Needed: the front of a belt pouch, 100,000 a year. It forms the pocket that takes a hammer's handle, about 34 mm wide and 21 mm thick, with the butt at the bottom. The hammer head stays outside, across the mouth, and fills the top 33 mm of the pouch.

Datum: the top fold of the back panel. That panel is flat, 72 mm wide, and ends 174 mm down. Your piece is sewn to it along both sides, and a binding tape covers the outer 7 mm of each edge. A tongue of the back panel, 36 mm wide, turns up over the foot and is sewn on with a 12 mm lap. A closing patch, 25 × 20 mm, sits on the front, centred 56 mm down.

The tool must slide in and out without catching, many times a day, wet or dry.

A flat panel would have to bunch up over a 21 mm thick handle, so this one is given its depth beforehand. Woven nylon, 1 mm thick, is shaped warm over a pad and hot-cut, which also seals the edges against fraying.

The pocket is 21.5 mm deep inside and 55.4 mm wide at the back panel. Its sides slope at 72 degrees, with 12 mm radii at the front and 5 mm at the foot, so there are no creases to catch the tool. The front stays flat in the middle for the closing patch.

Flat margins of about 7.3 mm remain on both sides, enough for the 7 mm of binding and its seam.

The mouth is 40 mm below the top fold. That leaves 7 mm below the hammer head, and the pocket still runs 134 mm, down to a closed foot.

The part in OpenSCAD (millimetres):

```openscad
// Pouch front.

$fn = 96;
eps = 0.01;

POUCH_L = 174;
POUCH_W = 72;
BACK_T = 1.5;
CLOTH_T = 1;
TAPE_W = 7;
POCKET_W = POUCH_W - 2 * (TAPE_W + CLOTH_T + 0.3);
POCKET_H = 21.5;
// no creases
POCKET_SLOPE = 72;
POCKET_R = 12;
FOOT_R = 5;
MOUTH = 40; // the pocket takes the handle; the head lies across its mouth, under the flap

// A round bar along +x, its far rim rounded by foot.
module bar(r, length, foot) {
    rotate([0, 90, 0])
        rotate_extrude($fn = 120) // puts a facet corner where the sloped sides touch
            hull() {
                translate([0, -eps]) square([r, eps]);
                square([r - foot, length]);
                translate([r - foot, length - foot]) circle(foot);
            }
}

// The room in the pocket, grown by a thickness. Its sides run on below the back.
module belly(grow) {
    height = POCKET_H + grow;
    r = POCKET_R + grow;
    translate([MOUTH, 0, BACK_T])
        hull()
            for (side = [-1, 1], z = [-r, height - r])
                translate([
                    0,
                    side * (POCKET_W / 2 + grow - z / tan(POCKET_SLOPE) - r / sin(POCKET_SLOPE)),
                    z
                ])
                    bar(r, POUCH_L - CLOTH_T + grow - MOUTH, FOOT_R + grow);
}

module front() {
    difference() {
        union() {
            translate([MOUTH, -POUCH_W / 2, BACK_T])
                cube([POUCH_L - MOUTH, POUCH_W, CLOTH_T]);
            intersection() {
                belly(CLOTH_T);
                // only what lies above the back and past the mouth
                translate([MOUTH, -POUCH_W / 2, BACK_T])
                    cube([POUCH_L, POUCH_W, 2 * POCKET_H]);
            }
        }
        belly(0);
    }
}

front();
```
